We need the ring that seals a ball against the body of a half-inch valve. There is one on each side of the ball, so 200,000 a year.

The ball is smooth polypropylene, 26 mm across, with a 15 mm bore. Take its centre as datum. The PVC body is moulded round the ring and backs it with a shoulder that has an 18.5 mm bore. The ring may fill the space from 8 to 13 mm out along the pipe, up to 24 mm across.

It must seal with a few centimetres of water and with 10 bar, from either side. The whole valve may take no more than 2 N m to turn, and the ball wipes across the ring at each turn, in silicone grease. Nobody can replace or adjust it later.

A few centimetres of water will not push the ball onto anything, so the ring must press by itself and keep pressing. I mould it in TPE of 70 Shore A, soft enough to take tolerance in its squeeze.

The ring is 22 mm outside, 16 mm in the bore and 3.4 mm long, from 8.8 to 12.2 mm out. The bore clears the ball's 15 mm way. Its face is hollowed to 12.6 mm radius, so the ball, of 13 mm radius, presses in by 0.4 mm. The flat front cuts that face down to a band 1.4 mm wide, which keeps the friction low.

The shoulder backs the outer 1.7 mm. The inner 1.3 mm stays open to the port, where line pressure pushes the ring onto the ball. The mould parts at the front face, so one core forms the whole sealing face without a seam.

The part in FreeCAD (millimetres):

```python
"""Seat. Drawn free, about the ball's centre: the ball presses SEAT_SQUEEZE into its hollow face, which is narrow so that it turns lightly."""

import FreeCAD as App
import Part
from FreeCAD import Vector
from math import radians, tan

DRAFT = 1
SLOPE = tan(radians(DRAFT))
BALL_D = 26
SEAT_D, SEAT_BORE, SEAT_FRONT, SEAT_BACK, SEAT_SQUEEZE = 22, 16, 8.8, 12.2, 0.4  # TPV of 70 Shore A
SEAT_HEEL = SEAT_D - 2 * (SEAT_BACK - SEAT_FRONT) * SLOPE

front = Vector(0, 0, SEAT_FRONT)
height = SEAT_BACK - SEAT_FRONT

seat = Part.makeCone(SEAT_D / 2, SEAT_HEEL / 2, height, front)
seat = seat.cut(Part.makeCylinder(SEAT_BORE / 2, height, front))
seat = seat.cut(Part.makeSphere(BALL_D / 2 - SEAT_SQUEEZE))

result = seat
Part.show(result)
```
